Behind the lower baking plate of a turning waffle iron lie a heater, a sensor and live wires. They need an outer cover.

All depths are behind the baking face, which contains the turning axis.
- The cover closes against a flat steel flange, 95.8 mm in radius, 8 mm deep.
- A pan hangs from that flange, 149 mm square with 37.5 mm corner radii, 27 mm deep. M3 screws come through its floor at 58 mm to each side and 28 mm to front and rear.
- Wires and sensor reach 40 mm deep.
- An 8 mm wire sleeve enters at the rear, 27 mm deep, through a grommet that needs a 10 mm hole.
- Castings at front and rear leave a radius of 96 mm.
- Everything must stay within 115 mm of the turning axis.
- Any batter or water that gets in must drain.
- About 110 °C, visible, wiped wet. 8,000 a year.

A plain round cup covers everything and has no seams to clean. I draw it from 0.8 mm 304 stainless and polish it.

The outer radius is 95.5 mm, just inside the flange and the castings. The floor's inner face is 43 mm behind the baking face, 3 mm beyond the deepest wires. An 8 mm edge radius helps the draw and trims the corner that swings lowest: it passes about 103 mm from the turning axis.

The blank is about √(191² + 4 × 191 × 36) = 253 mm across. That is 1.3 times the cup's diameter, so one draw is enough.

Four screws hold the cup. They pull on studs welded inside, so no heads show on the floor. The studs are 16 mm long and fill the room between floor and pan (43 − 27 mm). If the wall ended even 0.05 mm short of the flange, they would stop on the pan and the screws couldn't close that gap. So I trim the wall 0.2 mm higher than the flange's face, to 7.8 mm behind the baking face. The rim lands first, and the thin floor gives by the last 0.2 mm.

Only two holes are pierced after drawing: 10 mm at the rear for the grommet, and 3 mm in the middle of the floor as a drain.

The model, in FreeCAD:

```python
"""Lower shell."""

import FreeCAD as App
import Part
from FreeCAD import Vector

PLATE_H = 7
CARRIER_T = 1
SEAT_Z = -PLATE_H - CARRIER_T
SHELL_R, SHELL_T, SHELL_Z, SHELL_EDGE = 95.5, 0.8, -43, 8
SHELL_TOP = SEAT_Z + 0.2  # before the screws are tightened; the rim lands before the studs, and the floor gives
WEEP_D = 3
PORT_D = 10
PORT_Z = -27


def shell_form(inset):
    bottom = SHELL_Z - SHELL_T + inset
    body = Part.makeCylinder(SHELL_R - inset, SHELL_TOP - bottom, Vector(0, 0, bottom))
    bottom_edges = [e for e in body.Edges if abs(e.CenterOfMass.z - bottom) < 0.001]
    return body.makeFillet(SHELL_EDGE - inset, bottom_edges)


port = Part.makeCylinder(PORT_D / 2, 6, Vector(0, SHELL_R - 3, PORT_Z), Vector(0, 1, 0))
weep = Part.makeCylinder(WEEP_D / 2, 6, Vector(0, 0, SHELL_Z - SHELL_T - 3))

cup = shell_form(0).cut(shell_form(SHELL_T)).cut(port).cut(weep)

result = cup
Part.show(result)
```
